This pin joins a lever on a breaker's main shaft to the rod that drives an outer pole. Datum: the lever's outer face.

- The lever is 19.05 mm wide with 10 mm holes. A slot 10 mm wide in its middle holds the rod, 9.5 mm thick.
- The rod presses with 13.7 kN at the peak of a fault.
- On the outer side, a catch 4.8 mm thick, standing 3.8 to 8.6 mm out, strikes the pin as the poles open. It is shaped for a round of 14 mm.
- On the inner side, an opening spring hooks on 32.5 mm from the datum, and pulls with up to about 130 N. Its eye is 12 mm wide inside, of 2 mm wire.
- The pin must stay put through every switching shock.
- 2,000 a year.

Three jobs lie along one axis, so I make one turned pin with a step for each. The rod's 13.7 kN bends the 9.94 mm shank in the fork with about 350 MPa, and the catch strikes the head, so it is 42CrMo4, hardened and ground.

The head is 14 mm across and 10 mm long, which covers the catch's full thickness. Past the lever comes a groove for a retaining clip, then the shank runs on to a 7 mm neck, 3 mm wide, for the spring's eye. A 9 mm collar at the tip keeps the eye on, yet passes through it at assembly.

The spring's pull bends the clip's groove, 8 mm across, with only about 34 MPa. A small undercut below the head lets the grinding wheel run out.

The model, in CadQuery:

```python
"""Outer pole pin. Its long head meets the catch; beyond its clip it has a neck for the opening spring.
z = 0 is under the head, 0.2 outside the lever's outer face; z runs inward, toward the spring."""

import cadquery as cq

LEVER_T = 19.05
RUN = 0.06
RELIEF_R = 0.5
CLIP = {8: (6, 12, 0.7), 10: (8, 16, 1)}  # by shaft: groove, outside, thickness
POLE_PITCH = 105
POLE_PIN_X = LEVER_T / 2 + 0.2
OPENING_X = 82
POLE_PIN_HEAD = (14, 10)

lead = 0.4  # lead-in at both ends
head_r, head_l = POLE_PIN_HEAD[0] / 2, POLE_PIN_HEAD[1]
shaft_r = (10 - RUN) / 2
groove_r = CLIP[10][0] / 2
neck_r = 7 / 2
end_r = 9 / 2

groove_z = 2 * POLE_PIN_X
land_z = groove_z + CLIP[10][2] + 0.05
neck_z = land_z + POLE_PITCH - OPENING_X - POLE_PIN_X - 2.55
end_z = neck_z + 3
top_z = end_z + 1.5

result = (
    cq.Workplane("XZ")
    .moveTo(0, -head_l)
    .lineTo(head_r - lead, -head_l)
    .lineTo(head_r, -head_l + lead)
    .lineTo(head_r, 0)
    .lineTo(shaft_r, 0)
    # round undercut, into which the grinding wheel runs out at the shoulder
    .threePointArc((shaft_r - RELIEF_R, RELIEF_R), (shaft_r, 2 * RELIEF_R))
    .lineTo(shaft_r, groove_z)
    .lineTo(groove_r, groove_z)
    .lineTo(groove_r, land_z)
    .lineTo(shaft_r, land_z)
    .lineTo(shaft_r, neck_z)
    .lineTo(neck_r, neck_z)
    .lineTo(neck_r, end_z)
    .lineTo(end_r, end_z)
    .lineTo(end_r, top_z - lead)
    .lineTo(end_r - lead, top_z)
    .lineTo(0, top_z)
    .close()
    .revolve(360, (0, 0, 0), (0, 1, 0))
)
```
